- Keeps coolant splash out of a servo connector's motor and encoder wiring compartments, where a contact plate is screwed over the housing.
- Lies in a housing bed 147.2 × 53.2 mm, corners R4.1. The plate's flat underside stops 1.0 to 1.1 mm above the bed floor.
- Datum: bed centre, x lengthwise, in mm.
- Compartment mouths, to stay open: 62 × 40, R9, centred at (-33, 3.5) and (33, -3.5).
- Six 6 mm clamping sleeves stand on the floor at (±70, ±22.5), (-23.3, -22.5) and (23.3, 22.5).
- 4 mm dowels pass through at (-70, 0), (70, 0) and (70, 13).
- The mating half's housing has its mouths and sleeves mirrored in x, but its dowels are not mirrored.
- -25 to 60 °C.
- 400 a year, two per product.

The two housings' compartment mouths are mirror images. One flat gasket serves both if it is turned over. The dowels are not mirrored, so it has four 4.1 mm holes, at (±70, 0) and (±70, 13), and one stays empty in each half.

It is die-cut from 1.5 mm closed-cell nitrile sponge. Closed cells do not soak up coolant, and sponge yields more easily than solid rubber. The 1.0 to 1.1 mm gap squeezes it by 27 to 33%.

The outline, 147 × 53 mm, leaves 0.1 mm all round in the bed. The 4 mm web between its two openings closes the gap above the dividing wall.

The sleeves must stand on metal, so the sponge is notched round them with 0.1 mm clearance. Closed 6.2 mm holes would leave strips of only 0.4 mm at the ends and 0.9 mm at the long edges, so the notches run out to the edge.

The model, in build123d:

```python
"""Plate gasket."""

from math import cos, radians, sin
from types import SimpleNamespace as Sizes
from build123d import *

def circle_of(count, radius, start=0):
    angles = [radians(start + 360 * i / count) for i in range(count)]
    return [(radius * cos(a), radius * sin(a)) for a in angles]


def corners(length, width, x=0):
    return [(x + i * length / 2, j * width / 2) for i, j in ((1, 1), (-1, 1), (-1, -1), (1, -1))]


TOOL = Sizes(name="Tool", body="tool", thick=46, hand=1, well=5.5, ring_floor=8, ring=24, lug=4.4, block_face=-5.5)
POWER = Sizes(name="Power", end=-1, pattern=[(0, 0)] + circle_of(6, 8.2, 90),
              hole=5.5, seat=26, recess=2, bore=4.3, guide=6, nose=3.8, grooves=4, vent=1.5,
              ball=4, spring_hole=3.5, spring=3.3, spring_wire=0.4, coils=8,
              tip=4, tip_round=0.4, collar=5, sink=3.5, shank=3.2, tail=3, cup=2.3, wire=2.6,
              receptacle_x=42.5, insert=[(0, 0)] + circle_of(6, 7.1), contact=2.4, contact_recess=3,
              pinout=(0, 5, 4, 3, 2, 1, 6))
SIGNAL = Sizes(name="Signal", end=1, pattern=[(0, 0)] + circle_of(8, 5.3, 90) + circle_of(10, 9.5, 90),
               hole=3.2, seat=21.5, recess=1, bore=2, guide=4, nose=1.6, grooves=1, vent=1,
               ball=1.8, spring_hole=1.6, spring=1.5, spring_wire=0.2, coils=20,
               tip=1.4, tip_round=0.5, collar=2.8, sink=0, shank=2.3, tail=2, cup=1.2, wire=1.3,
               receptacle_x=36.5, insert=circle_of(5, 4.3, 90) + circle_of(12, 9.5, 90), contact=1.6, contact_recess=8,
               pinout=(2, 3, None, 8, 1, 0, 4, 14, None, 11, 10, 9, 7, 6, 5, 16, None, None, 12))
CIRCUITS = (POWER, SIGNAL)
DIVIDER = 4
ROOM_LENGTH, ROOM_WIDTH, ROOM_Y, ROOM_CORNER = 62, 40, 3.5, 9  # wiring compartments
PLATE_LENGTH = 149
PLATE_WIDTH = 55
PLATE_CORNER = 5
EDGE = 0.5
PLATE_LAND = 0.9
SCREW_X = 70
SCREW_Y = 22.5
MID_SCREW_X = 23.3
NOTCH = 9
SLEEVE_HOLE = 6.2
PLATE_DOWELS = [(-SCREW_X, 0), (SCREW_X, 0), (SCREW_X, 13)]
DOWEL_SLIP = 4.1
SPONGE = 1.5
SPONGE_PLAY = 0.1


def plate_screws(half):
    return corners(2 * SCREW_X, 2 * SCREW_Y) + [(c.end * half.hand * MID_SCREW_X, c.end * SCREW_Y) for c in CIRCUITS]


def rooms(half, shelf=0):
    return [(half.hand * c.end * (DIVIDER + ROOM_LENGTH + less) / 2, -c.end * ROOM_Y, ROOM_LENGTH - less, ROOM_WIDTH, ROOM_CORNER)
            for c, less in zip(CIRCUITS, (shelf, 0))]


def plate_outline(grow=0):
    return 0, 0, PLATE_LENGTH + 2 * grow, PLATE_WIDTH + 2 * grow, PLATE_CORNER + grow


def notch(x, y, corner=True, width=NOTCH):
    """Room round a screw, open to the long edge, and at a corner to the end too."""
    reach_x, reach_y = width * corner * x / abs(x), width * y / abs(y)
    return x + reach_x / 2, y + reach_y / 2, width + abs(reach_x), 2 * width, width / 2 - EDGE


def plate_notches(half, width=NOTCH):
    return [notch(x, y, abs(x) == SCREW_X, width) for x, y in plate_screws(half)]


HANGING = (Align.CENTER, Align.CENTER, Align.MAX)


def cut_pockets(plane, pockets, depth):
    with BuildSketch(plane) as outlines:
        for x, y, *size in pockets:
            with Locations((x, y)):
                RectangleRounded(*size)
    extrude(outlines.sketch, -depth, mode=Mode.SUBTRACT)


def drill(plane, places, d, depth):
    with Locations(plane), Locations(*places):
        Cylinder(d / 2, depth, align=HANGING, mode=Mode.SUBTRACT)


def level(z):
    return Plane.XY.offset(z)


with BuildPart() as gasket:
    with BuildSketch():
        RectangleRounded(*plate_outline(-PLATE_LAND - SPONGE_PLAY)[2:])
    extrude(amount=SPONGE)
    cut_pockets(level(SPONGE), rooms(TOOL) + plate_notches(TOOL, SLEEVE_HOLE), SPONGE)
    dowels = sorted({(side * x, y) for x, y in PLATE_DOWELS for side in (-1, 1)})
    drill(level(SPONGE), dowels, DOWEL_SLIP, SPONGE)

result = gasket.part
```
